Design the side of a scrap grab's hollow tine; two stand 144 mm apart with a cylinder between them. Datum: the tine's pivot, x outward, z up, closed.

- **Pins:** 60 mm at (0, 0); 40 mm at (510, −400), where the cylinder pushes.
- **Shell:** the inner edge sits on its outer face: straight from (−22, −67) to (75, −98), radius 180 to (153, −149), straight to (258, −265), radius 250 about (72, −432) to (189, −653), then straight past (−54, −782) to the tip.
- **Cylinder:** axis from (65, 105) to the 40 mm pin; its pipe reaches 85 mm off the axis on the outward side. The rod's eye has a 40 mm radius.
- **Thickening plates:** 16 mm, outside at the pivot.
- **Load per side:** 181 kN at the pivot, 63 kN at the rod pin.
- **Room:** x up to 700.
- **Duty:** dragged through scrap, mended by welding. 300 a year.

The plate must join two heavily loaded pins, follow the shell and hide the cylinder. I laser cut it from 16 mm S355, which a yard can weld. The pin holes start as pilots and are bored through the welded tine, so that both sides line up.

At the pivot the edge has a 70 mm radius, 40 mm outside the hole. Together with the thickening plate the pin bears on 60 × 32 mm: 181 kN gives 94 MPa, where the plate alone would see 188. At the rod pin, 63 kN on 40 × 16 mm is 98 MPa even without help from other pieces.

The back runs straight, 99 to 111 mm outside the cylinder's axis, so it covers the pipe at 85. It then turns round a knee of 200 mm radius, which leaves 80 mm from the rod pin's centre to the edge, twice the eye's radius. The knee reaches x = 590. A flatter curve of 670 mm radius leads down to the toe.

The model, in build123d:

```python
"""Side plate, drawn flat: x outward, y up, thickness along z.

The origin is on the grab's upright axis, level with the tine's pivot and 300 mm inward of it.
"""

from math import acos, atan2, cos, degrees, radians, sin
from build123d import *

UP = (0, 0, 1)


def polar(length, angle):
    return Vector(length * cos(radians(angle)), length * sin(radians(angle)))


def heading(way):
    return degrees(atan2(way.Y, way.X))


def crossing(a, angle_a, b, angle_b):
    """Where the line through a meets the line through b."""
    return a + polar((b - a).cross(polar(1, angle_b)).Z / sin(radians(angle_b - angle_a)), angle_a)


def touching(point, centre, radius, side):
    """The angle on a circle at which a tangent from the point touches it; side 1 is anticlockwise."""
    return heading(point - centre) + side * degrees(acos(radius / (point - centre).length))


PIVOT = Vector(300, 0)
ROD_PIN = Vector(810, -400)
PIVOT_D, EYE_D = 60, 40  # bores for the pins
HUB_R = 70
PLATE_T = 16
ROOT_N = 72
UPPER_N = 42
LOWER_N = -62
BOWL, BOWL_R = Vector(372, -432), 250
ROOT_R = 180  # the shell's bend: the least that the rolls give in the shell's plate
ROOT_TOUCH = PIVOT - polar(HUB_R, ROOT_N)
ROOT_BEND = crossing(ROOT_TOUCH - polar(ROOT_R, ROOT_N), ROOT_N - 90, BOWL + polar(BOWL_R - ROOT_R, UPPER_N), UPPER_N - 90)
LOWER_LEG = 276
SHELL_END = BOWL + polar(BOWL_R, LOWER_N) + polar(LOWER_LEG, LOWER_N - 90)
SHOULDER = Vector(512, 88)
KNEE, KNEE_R, KNEE_END = Vector(690, -398), 200, -30
BACK_N = touching(SHOULDER, KNEE, KNEE_R, -1)
BELLY_R, BELLY_END = 670, -78
BELLY = KNEE - polar(BELLY_R - KNEE_R, KNEE_END)
TOE_TOP = SHELL_END + polar(120, LOWER_N - 90)
TOE = crossing(TOE_TOP, LOWER_N, BELLY + polar(BELLY_R, BELLY_END), BELLY_END - 90)

top = PIVOT + polar(HUB_R, touching(SHOULDER, PIVOT, HUB_R, 1))
with BuildPart() as plate:
    with BuildSketch():
        with BuildLine():
            edge = ThreePointArc(ROOT_TOUCH, PIVOT + polar(HUB_R, 180), top)
            edge = Polyline(top, SHOULDER, KNEE + polar(KNEE_R, BACK_N))
            edge = RadiusArc(edge @ 1, KNEE + polar(KNEE_R, KNEE_END), KNEE_R)
            edge = RadiusArc(edge @ 1, BELLY + polar(BELLY_R, BELLY_END), BELLY_R)
            edge = Polyline(edge @ 1, TOE, TOE_TOP, BOWL + polar(BOWL_R, LOWER_N))
            edge = RadiusArc(edge @ 1, BOWL + polar(BOWL_R, UPPER_N), -BOWL_R)
            edge = Line(edge @ 1, ROOT_BEND + polar(ROOT_R, UPPER_N))
            edge = RadiusArc(edge @ 1, ROOT_BEND + polar(ROOT_R, ROOT_N), -ROOT_R)
            Line(edge @ 1, ROOT_TOUCH)
        make_face()
    extrude(amount=PLATE_T, dir=UP)
    with Locations(PIVOT):
        Hole(PIVOT_D / 2)
    with Locations(ROD_PIN):
        Hole(EYE_D / 2)

result = plate.part
```
